Ninety-six PCR tubes are to be held at 4 to 99 °C and heated at 2.5 °C/s or faster by this block, 2,400 a year. From the centre of its underside, the tubes (17 degree cones, 5.6 mm across at entry) stand 8 x 12 at 9 mm pitch, some in plates whose skirts are 122 x 80 mm inside; four Peltier devices of 48 x 40 mm and 96 W lie below at (±26.5, ±21), clamped by M3 bolts of 1,070 N at (0, ±9), (0, ±27) and (±53, ±27). A 1.5 mm thermistor rises 7.5 mm at the centre, an 11 mm thermal fuse lies at (53, 0), a sponge seal bears outside 111 x 83 mm, and a drip tray with a 118 x 90 mm opening has its floor 2.5 mm up; the lid presses with up to 150 N, and water and ethanol must drain into the tray.

Heating rate decides the shape: every gram costs power. The block is milled from 6061-T6, which conducts well and holds threads, and anodised against water.

- A flange of 117 x 89 x 2.5 mm covers the Peltier devices, lies flush with the tray and gives the seal 3 mm. Above it the body is only 110.6 x 70 mm, inside a plate's skirt.
- Pockets of 6 mm and slots of 2 mm between the wells leave about 72 cm³, or 0.194 kg. That takes 0.194 x 900 x 2.5 = 440 W; without them and their drains it would take about 660 W.
- At the mouth, 6.36 − 2.8 − 3 = 0.56 mm remains between well and pocket.
- Ten cross-holes of 4.5 mm drain the pockets into the tray and admit a swab.
- No pockets are cut at the bolts. With 7.5 mm of thread engaged, shear is 1,070 / (π x 2.5 x 7.5) = 18 MPa.
- The wells end in a 1.25 mm radius, with 3.5 mm of metal below.

CAD program (CadQuery, mm):

```python
"""Sample block. The origin lies 142 mm below the centre of its underside."""

import math
import cadquery as cq

M3 = 3
SIDES = (-1, 1)


def pair(a, b):
    return [(-a, b), (a, b)]


def four(a, b):
    return pair(a, -b) + pair(a, b)


CLAMP_SCREWS = [(0, y) for y in (-27, -9, 9, 27)] + four(53, 27)  # 8 x 1070 N put 1.1 MPa on the Peltier modules
CLAMP_HOLE = (9, 10.5)
SENSOR_D = 1.6
SENSOR_DEPTH = 8
CUTOUT_X = 53
CUTOUT_SEAT = (4, 16, 1.5)
BLOCK_Z, FLANGE, BLOCK, BLOCK_TOP = 142, (117, 89, 2.5), (110.6, 70), 157  # stands 12.5 over its tray, inside the skirt of an ANSI/SLAS 1 plate
PITCH, COLUMNS, ROWS = 9, 12, 8  # ANSI/SLAS 4
WELL_D, WELL_TIP_R, WELL_TAPER = 5.6, 1.25, 8.5  # 0.2 ml PCR tube, cone of 17 degrees
SLOT_W = 2
SLOT_DEPTH = 9.6
POCKET_D = 6
DRAIN_D = 4.5
TRAY_Z = BLOCK_Z + FLANGE[2]


def at_y(y):
    """Workplane in x and z; it extrudes toward -y."""
    return cq.Workplane("XZ", origin=(0, y, 0))


def at_z(z):
    return cq.Workplane("XY", origin=(0, 0, z))


def holes(plane, points, d, depth):
    """Round cutters that start on a workplane."""
    return plane.pushPoints(points).circle(d / 2).extrude(depth)


WELLS = [((i - (COLUMNS - 1) / 2) * PITCH, (j - (ROWS - 1) / 2) * PITCH) for j in range(ROWS) for i in range(COLUMNS)]
WELL_DEPTH = (WELL_D / 2 - WELL_TIP_R / math.cos(math.radians(WELL_TAPER))) / math.tan(math.radians(WELL_TAPER))  # to the centre of its round tip
DRAINS = [(s * k * PITCH, TRAY_Z + DRAIN_D / 2 + 0.1) for s in SIDES for k in range(1, 6)]
POCKETS = [(x, j * PITCH) for x, _ in DRAINS for j in range(-4, 5)] + [place for j in (1, 2, 4) for place in four(6 * PITCH, j * PITCH)]
SLOTS, SLOT_L = [place for j in range(-3, 4) for place in pair(3 * PITCH, j * PITCH)], 4 * PITCH


def on_tip(angle):
    """Point on the round tip of a well, in x and z."""
    a = math.radians(angle)
    return (WELL_TIP_R * math.cos(a), BLOCK_TOP - WELL_DEPTH + WELL_TIP_R * math.sin(a))


well = (
    cq.Workplane("XZ")
    .moveTo(0, BLOCK_TOP - WELL_DEPTH - WELL_TIP_R)
    .threePointArc(on_tip(-(90 + WELL_TAPER) / 2), on_tip(-WELL_TAPER))
    .lineTo(WELL_D / 2, BLOCK_TOP)
    .lineTo(0, BLOCK_TOP)
    .close()
    .revolve(360, (0, 0, 0), (0, 1, 0))
)
wells = cq.Workplane("XY").pushPoints(WELLS).eachpoint(lambda loc: well.val().moved(loc))

flange = at_z(BLOCK_Z).rect(*FLANGE[:2]).extrude(FLANGE[2]).edges("|Z").fillet(2)
block = at_z(BLOCK_Z).rect(*BLOCK).extrude(BLOCK_TOP - BLOCK_Z).edges("|Z").fillet(2).union(flange)

# pockets and slots take out thermal mass, and leave ribs between the screws
block = block.cut(holes(at_z(TRAY_Z), POCKETS, POCKET_D, BLOCK_TOP - TRAY_Z))
block = block.cut(at_z(BLOCK_TOP).pushPoints(SLOTS).rect(SLOT_L, SLOT_W).extrude(-SLOT_DEPTH))
block = block.cut(holes(at_y(BLOCK[1] / 2), DRAINS, DRAIN_D, BLOCK[1]))  # they drain into the tray, and a swab passes through
for d, depth in zip((M3, 2.5), CLAMP_HOLE):
    block = block.cut(holes(at_z(BLOCK_Z), CLAMP_SCREWS, d, depth))
block = block.cut(holes(at_z(BLOCK_Z), [(0, 0)], SENSOR_D, SENSOR_DEPTH))
block = block.cut(
    at_z(BLOCK_Z).center(CUTOUT_X, 0).slot2D(CUTOUT_SEAT[1], CUTOUT_SEAT[0], 90).extrude(CUTOUT_SEAT[2])
)
block = block.cut(wells)

result = block
```
